- Covers the cable channel of a robot's lower arm, and keeps mist and swarf off the leads.
- Datum: the link's flat rim, with its origin on the shoulder axis; x forward, z toward the elbow axis at z = 260.
- Rim outline: round ends of radius 55 at the shoulder and 53.5 at the elbow, joined by a bar from x = -5 to 59. The bar is that wide at z = 60, from where its front edge runs straight into both round ends; its back edge is blended into them with radii of 25 at the shoulder and 36 at the elbow.
- Solid bosses about 12 mm across reach the rim at (50, -4), (-25, -43), (-35, 35), (52, 150), (0, 150), (42, 284) and (-42, 284).
- Leads and their saddles stand up to 6 mm proud of the rim. The leads slide as the joints turn, and must not be pinched.
- Knocks from hands and workpieces; no working load.
- Comes off for service. Painted to match the cast arm. 300 a year.

Leads 6 mm proud of the rim rule out a flat plate, so the cover is a shallow dish: 10 mm deep outside and 6.5 inside, which leaves 0.5 mm over the highest saddle.

At 300 a year I have it sand cast in A356, from a pattern that follows the link's own outline. A moulded or die-cast cover would need a costly tool, and a sheet one would have to be pressed to this shape. The wall is 3.5 mm, thin for sand but workable in so shallow a piece. The sides lean 3 degrees to leave the mould, and the outer edge is rounded by 8 mm.

Only the rim is faced, so that it seals on a bead of gasket. A sand casting can vary by as much as the 0.5 mm over the saddle, so the facing is set from the inside of the dish, and leaves it at least 6.5 mm deep. Seven M4 screws go into the seven bosses. Each passes a solid post in the dish, with 4 mm of metal under its head. The screws sit only 4.5 to 5 mm in from the rim's outline, so the counterbores break out through the rounded edge. There a cap head in a 5 mm counterbore would stand up to nearly 2 mm proud, and could catch a hand or sleeve. So the counterbores are 6 mm deep and take M4 button heads, 2.2 mm high, which lie below the curve, by about 0.2 mm at the closest. A casting that comes out 0.5 mm small there bares about 0.3 mm of a head's domed edge, too little to catch. The sharp edges of the cuts are broken by 0.3 mm, which isn't drawn.

CAD program (FreeCAD, mm):

```python
"""Link cover. The rim lies on z = 0 and the dish rises toward +z, away from the link; y here is the brief's z, toward the elbow."""

import math
import FreeCAD as App
import Part
from FreeCAD import Vector

arm_length = 260  # shoulder axis to elbow axis
origin = Vector(0, 0, 0)
elbow = Vector(0, arm_length, 0)
draft = 1.5  # of the screws' posts, degrees; the walls have the cover's own slope
lean = math.tan(math.radians(draft))
clear, counterbore = 4.5, 8  # diameters for the M4 cover screws


def polar(r, angle, centre=origin):
    return centre + Vector(math.cos(math.radians(angle)), math.sin(math.radians(angle)), 0) * r


cable_radii = (55, 53.5)
cable_bar = (-5, 59)
cable_cover_depth = 10
link_cover_spots = [polar(50, a) for a in (-5, -120, 135)] + [polar(49, a, elbow) for a in (30, 150)] + [Vector(52, 150, 0), Vector(0, 150, 0)]


def outline(arcs, inset=0.0, z=0.0):
    """A closed wire of arcs (centre, radius, first angle, last angle) and the lines between them; a negative radius is a hollow arc."""
    points = [[polar(r - inset, a, centre) + Vector(0, 0, z) for a in (first, (first + last) / 2, last)]
              for centre, r, first, last in arcs]
    edges = []
    for before, arc in zip(points[-1:] + points[:-1], points):
        if before[-1].distanceToPoint(arc[0]) > 0.001:
            edges.append(Part.LineSegment(before[-1], arc[0]).toShape())
        edges.append(Part.Arc(*arc).toShape())
    return Part.Wire(edges)


def slab(arcs, depth, edge, slope):
    """A drafted extrusion, with the edges of its end rounded."""
    end = outline(arcs, depth * math.tan(math.radians(slope)), depth)
    solid = Part.makeLoft([outline(arcs), end], True, True)
    return solid.makeFillet(edge, [e for e in solid.Edges if e.CenterOfMass.z > depth - 0.001])


def link_outline(radii, bar, blends, inset=0.0):
    """Two bosses and a bar that is set forward, so that the arm can lean back; its front edge runs into the elbow's boss."""
    (low, high), (back, front) = [r - inset for r in radii], (bar[0] + inset, bar[1] - inset)
    low_blend, high_blend = [r + inset for r in blends]
    foot = Vector(front, 60, 0)

    # directions in which the two front edges face
    below = math.degrees(math.atan2(foot.y, foot.x) - math.acos(low / foot.Length))
    top = math.degrees(math.atan2(foot.y - arm_length, foot.x) + math.acos(high / (foot - elbow).Length))
    bend = 300 - inset
    n1, n2 = polar(1, below), polar(1, top)
    bend_centre = foot - (n1 + n2) * (bend / (1 + n1.dot(n2)))

    # blends between the back edge and the bosses
    x = back - low_blend
    low_centre = Vector(x, math.sqrt((low + low_blend) ** 2 - x ** 2), 0)
    x = back - high_blend
    high_centre = Vector(x, arm_length - math.sqrt((high + high_blend) ** 2 - x ** 2), 0)
    low_angle = math.degrees(math.atan2(low_centre.y, low_centre.x))
    high_angle = math.degrees(math.atan2(high_centre.y - arm_length, high_centre.x)) + 360

    return [(bend_centre, bend, below, top),
            (elbow, high, top, high_angle),
            (high_centre, -high_blend, high_angle, 180),
            (low_centre, -low_blend, 180, low_angle),
            (origin, low, low_angle, below + 360)]


def cable_link_outline(inset=0.0):
    return link_outline(cable_radii, cable_bar, (25, 36), inset)


# seats for button heads, which lie below the rounded edge; the cuts' edges are broken by 0.3, not drawn
depth, edge, wall, slope, seat = cable_cover_depth, 8, 3.5, 3, 4


def cover_skin():
    return slab(cable_link_outline(), depth, edge, slope)


def cover_room():
    room = slab(cable_link_outline(wall + 0.1), depth - wall, edge - wall, slope)
    root = counterbore / 2 + 2 + depth * lean
    length = depth + 1
    posts = [Part.makeCone(root, root - length * lean, length, spot + Vector(0, 0, depth), Vector(0, 0, -1))
             for spot in link_cover_spots]
    return room.cut(posts)


def cover_screws():
    cutters = []
    for spot in link_cover_spots:
        cutters.append(Part.makeCylinder(clear / 2, depth + 1, spot + Vector(0, 0, -1)))
        cutters.append(Part.makeCylinder(counterbore / 2, depth - seat + 1, spot + Vector(0, 0, seat)))
    return cutters


result = cover_skin().cut(cover_room()).cut(cover_screws()).removeSplitter()
Part.show(result)
```
